- In each pole of a circuit breaker, a heater strip magnetises a yoke, which pulls in a hinged armature. This part carries the armature's hinge pin on the heater.
- Datum: a 2.1 mm hole in the heater, at its underside. The heater is 8.4 mm wide and 2 mm thick.
- The pin, 2 × 20 mm, lies crosswise 14.5 mm above the datum and must stay put.
- The armature's legs pass 6.7 mm either side of centre. Pulled in, its web comes to 2.6 mm from the datum on the yoke side, 7.2 mm up.
- The yoke ends 3 mm from the datum. Rests in the case stand 3.1 mm away on the other side. The case floor is 2 mm below.
- Load on the pin: 38 mm² of saturated pole × 1.6 N/mm² = 60 N, toward the heater.
- No flux may bypass the armature's air gap.
- The heater runs at an estimated 100 to 120 °C, and may near 500 °C for a moment.
- 600,000 a year.

The bracket touches the heater and yoke but must not carry flux, so it is brass, stamped from 0.8 mm strip and bent into a U.

The web lies under the heater. With a rivet head 1.2 mm high, it just fills the 2 mm above the case floor. One rivet is enough, because the rests, 0.1 mm from the legs' edges, keep the bracket square.

The legs are 11.4 mm apart inside, 1.5 mm clear of the heater's edges. They measure 13 mm outside, which leaves the armature 0.2 mm a side. Higher up they narrow to 5.2 mm. At the full 6 mm of the root, the armature's web would strike them before it was fully in; now it clears by 0.4 mm.

The pin seats are drilled through both legs after bending, so they line up. At 1.97 mm they grip the 2 mm pin. The load presses the legs down with only 60/(2 × 0.8 × 5.2) = 7 MPa, but it bends the web over the 3.5 mm rivet head: 30 × (6.1 − 1.75)/(6 × 0.8²/6) = 204 MPa. So the strip must be half-hard C260, which yields at about 360 MPa; annealed, it yields at about 100 and would bend. A fault that heats the heater to near 500 °C may soften the web, so the pin's height is to be checked after the breaker's short-circuit tests.

CAD program (FreeCAD, mm):

```python
"""Hinge bracket, placed as in the breaker: the brief's datum is at (0, -28, 5).
The pin runs along x, the yoke lies toward -y, and z points from the case floor to the pin."""

import FreeCAD as App
import Part
from FreeCAD import Vector
from math import sin, tan

SIDES = (-1, 1)
FLOOR = 3
PLAY = 0.1
BEND_R = 1
HEATER_T = 2
YOKE_T = 2
YOKE_Y = (-40.5, -31)
BRACKET_T, BRACKET_X, BRACKET_Y = 0.8, 5.7, (YOKE_Y[1], -25)
HEATER_Z = FLOOR + YOKE_T + HEATER_T
HINGE = (-28, 19.5)
HINGE_SEAT = 1.97
RIVET_D = 2


def outline(corners):
    """A face from its corners; a third number rounds that corner."""
    ends = []
    for a, b, c in zip(corners[-1:] + corners, corners, corners[1:] + corners[:1]):
        p = Vector(b[0], b[1], 0)
        u = (Vector(a[0], a[1], 0) - p).normalize()
        v = (Vector(c[0], c[1], 0) - p).normalize()
        r = b[2] if b[2:] else 0
        half = u.getAngle(v) / 2
        lead = r / tan(half)
        middle = p + (u + v).normalize() * (r / sin(half) - r)
        ends.append((p + u * lead, middle, p + v * lead))
    edges = []
    for (start, middle, end), following in zip(ends, ends[1:] + ends[:1]):
        if start.distanceToPoint(end) > 1e-6:
            edges.append(Part.Arc(start, middle, end).toShape())
        if end.distanceToPoint(following[0]) > 1e-6:
            edges.append(Part.LineSegment(end, following[0]).toShape())
    return Part.Face(Part.Wire(edges))


def across(face, x0, x1):
    """Extrudes a (y, z) outline from x0 to x1."""
    place = App.Placement(Vector(x0, 0, 0), App.Rotation(Vector(1, 1, 1), 120))
    return face.transformed(place.toMatrix()).extrude(Vector(x1 - x0, 0, 0))


def along(face, y0, y1):
    """Extrudes an (x, z) outline from y0 to y1."""
    place = App.Placement(Vector(0, y0, 0), App.Rotation(Vector(1, 0, 0), 90))
    return face.transformed(place.toMatrix()).extrude(Vector(0, y1 - y0, 0))


def channel(x, t, floor, legs, y0, y1, r=BEND_R):
    """The web and both bends of a U: x is its inside half width, floor the top of its web."""
    m = x + t
    return along(outline([
        (-m, legs), (-m, floor - t, r + t), (m, floor - t, r + t), (m, legs),
        (x, legs), (x, floor, r), (-x, floor, r), (-x, legs),
    ]), y0, y1)


YOKE_ROOT = FLOOR + YOKE_T + BEND_R
BRACKET_LEG = [(BRACKET_Y[0], YOKE_ROOT), (-30.2, 9), *[(y, HINGE[1] + 2.8, 2) for y in (-30.2, BRACKET_Y[1])], (BRACKET_Y[1], YOKE_ROOT)]

bracket = channel(BRACKET_X, BRACKET_T, FLOOR + YOKE_T, YOKE_ROOT, *BRACKET_Y)
legs = [across(outline(BRACKET_LEG), s * BRACKET_X, s * (BRACKET_X + BRACKET_T)) for s in SIDES]
bracket = bracket.multiFuse(legs).removeSplitter()

half_width = BRACKET_X + BRACKET_T
hinge_hole = Part.makeCylinder(HINGE_SEAT / 2, 2 * half_width + 2, Vector(-half_width - 1, *HINGE), Vector(1, 0, 0))
rivet_hole = Part.makeCylinder((RIVET_D + PLAY) / 2, HEATER_Z, Vector(0, HINGE[0], 0))
bracket = bracket.cut(hinge_hole).cut(rivet_hole)

result = bracket
Part.show(result)
```
